An acoustic beacon stands on a foam float on top of an underwater vehicle. Something must carry it there without loading the foam at a point.

Measure from the beacon's axis, on the float's flat top:
1. The beacon has an M10 x 1 stem. Its guard, 24 mm high on a 30 mm foot, stands on your part. Its nut, 16 mm across flats, sits below in a 20 mm well in the foam.
2. Two M5 screws come down through the float into the deck, 34 mm fore and aft of the axis.
3. The float ends 18 mm inboard, but its top edge is rounded to 4 mm, so the flat ends at 14 mm; a side plate stands 30 mm outboard. Finger room for a carrying slot begins 40 mm forward.
4. A snagged line can pull the guard's top sideways with the vehicle's full 40 N.
5. Sea water to 150 m, left wet between dives.
6. 60 a year.

A flat plate does this job, so there is nothing to bend. It is cut by laser from 2 mm stainless 316, then tumbled and passivated against salt water.

The shape is an H. A spine 26 mm wide carries the 10.5 mm hole for the stem and covers the guard's 30 mm foot for most of its width. At each screw a crossbar, 11 x 40 mm, spreads the load over the foam and stops the beacon rocking sideways. Its inboard 4 mm lie over the float's rounded edge, so 36 mm of its length bear. The bars end 39.5 mm from the axis, just short of the finger room.

A 40 N pull at the top of the guard gives 40 x 24 = 960 N mm. Half goes to each side of the centre hole, where 15.5 mm of width is left: 480/(15.5 x 2²/6) = 46 MPa, well under the steel's yield of about 200 MPa.

All outside corners have a 2 mm radius, so they don't cut leads or hands.

The part in build123d (millimetres):

```python
"""Beacon bracket."""

from build123d import *

CLEAR = {2: 2.4, 3: 3.4, 3.5: 4, 4: 4.5, 5: 5.5, 6: 6.6, 8: 8.5, 10: 10.5}
SIDE_FLOAT_Y = 112
BEACON_Y = 130
STRIP_T = 2  # laser-cut brackets
BEACON_SCREW_DX, BEACON_BAR, BEACON_SPINE = 34, (11, 40), 26
SIDES = (-1, 1)

with BuildPart() as bracket:
    with BuildSketch() as sketch:
        Rectangle(2 * BEACON_SCREW_DX, BEACON_SPINE)
        with Locations([(i * BEACON_SCREW_DX, SIDE_FLOAT_Y - BEACON_Y + BEACON_BAR[1] / 2) for i in SIDES]):
            Rectangle(*BEACON_BAR)
        fillet(sketch.vertices(), 2)
    extrude(amount=STRIP_T)
    Hole(CLEAR[10] / 2)
    with GridLocations(2 * BEACON_SCREW_DX, 0, 2, 1):
        Hole(CLEAR[5] / 2)

result = bracket.part
```
